An air-driven cap closes each finger of a gripper by pushing on the finger's crank. Two of these links carry the push, one on each side of a plastic spacer block.

The pins are 2.96 mm in diameter and 18.5 mm apart, and the link swings on both. The pair together carries 60 N of thrust at the highest air pressure, and a smaller pull when vacuum opens the finger. A screw head on each pin's end leaves 2 mm of thickness. Eyes must stay under 8 mm across to clear the crank's neighbours. Outdoor use, a great many short strokes. 1,800 links a year.

Each link carries 30 N, mostly in compression, so strength isn't the problem. At the eye the section is (6.6 - 3) x 2 = 7.2 mm², which gives 4 MPa. Wear of the pivots matters more, and there the bearing pressure is 30 / (3 x 2) = 5 MPa.

The link is a straight strip 4.4 mm wide with 6.6 mm eyes, laser cut from 2 mm aluminium 5052. The full 2 mm is used because it spreads the load along the pin. Over 18.5 mm such a strip is far too short to buckle at 30 N.

The holes are cut undersize, then drilled and reamed to 3 mm in a jig, which leaves 0.04 mm of play on the pin and keeps both links of a pair equally long. If one were longer, it would take the whole thrust and skew the cap. The edges are tumbled smooth.

The part in OpenSCAD (millimetres):

```openscad
// Push link.

$fn = 96;

CRANK_PIN = [48, 91];
CAP_PIN = [48, 72.5];
LINK_W = 4;
LINK_T = 2;
EYE_D = 6.6;
PUSH_L = CRANK_PIN[1] - CAP_PIN[1];
PIN_D = 3;
FILLET_R = 3;

module link_outline(hole, length) {
    difference() {
        // fillets where the bar runs into the eyes
        offset(r = -FILLET_R) offset(delta = FILLET_R) union() {
            translate([length / 2, 0])
                square([length, LINK_W + 0.4], center = true);
            for (x = [0, length])
                translate([x, 0]) circle(d = EYE_D);
        }
        for (x = [0, length])
            translate([x, 0]) circle(d = hole);
    }
}

linear_extrude(height = LINK_T, center = true)
    link_outline(PIN_D, PUSH_L);
```
